- A drive pinion is pushed outward along its axis with up to 2.2 kN. This piece keeps it in the chuck's body and lets it turn.
- Datum: a shoulder in the body, 8 mm below its rear face, at the bottom of a 9 mm bore.
- From the shoulder forward, the hole is threaded M6 for 12 mm, then reamed 4 mm to a depth of 33 mm.
- The pinion's axis crosses 22 mm in front of the shoulder, 13.6 mm beside the hole's axis. Its 27.94 mm journal has a groove 4.1 mm wide, 23 mm at the root, hardened to 60 HRC.
- A flat plate covers the rear face in use.
- Greased, hidden, and removed only for overhaul.
- 4,000 a year.

The groove needs a smooth pin and the body needs a thread, so one turned piece has both. The pin is 3.96 mm in diameter and ends 30 mm from the shoulder, 8 mm past the pinion's axis. The body thus backs it on both sides of the pinion. In double shear it sees 2,200 / (2 × 12.3) = 90 MPa.

Shear is mild, but the hard groove touches the pin over a very small area. The material is therefore tempered 42CrMo4, with only the pin induction-hardened, to about 54 HRC, and ground. The thread stays tough.

A relief, 4.6 mm across and 2 mm long, ends the thread under the head, so that the head seats squarely. The head is 4 mm high and lies well below the rear face. It has a 1.5 mm screwdriver slot.

The part in CadQuery (millimetres):

```python
"""Retaining screw."""

import cadquery as cq

EDGE = 0.5
RETAINER_D = 6
RETAINER_L = 30
PIN_D, PIN_PLAY, PIN_L, RELIEF_D, RELIEF_L = 4, 0.04, 19, 4.6, 2
HEAD_D = 8.5
HEAD_T = 4
DRIVER_W = 1.5
DRIVER_T = 1.6

r, pin, shoulder = RETAINER_D / 2, (PIN_D - PIN_PLAY) / 2, PIN_L - RETAINER_L
screw = (
    cq.Workplane("XZ")
    .polyline([
        (0, HEAD_T), (0, -RETAINER_L), (pin - EDGE, -RETAINER_L), (pin, -RETAINER_L + EDGE),
        (pin, shoulder), (r, shoulder + r - pin), (r, -RELIEF_L),
        (RELIEF_D / 2, -RELIEF_L), (RELIEF_D / 2, 0), (HEAD_D / 2, 0), (HEAD_D / 2, HEAD_T),
    ])
    .close()
    .revolve(360, (0, 0), (0, 1))
    .faces(">Z").workplane(origin=(0, 0, 0))
    .rect(2 * HEAD_D, DRIVER_W)
    .cutBlind(-DRIVER_T)
)

result = screw
```
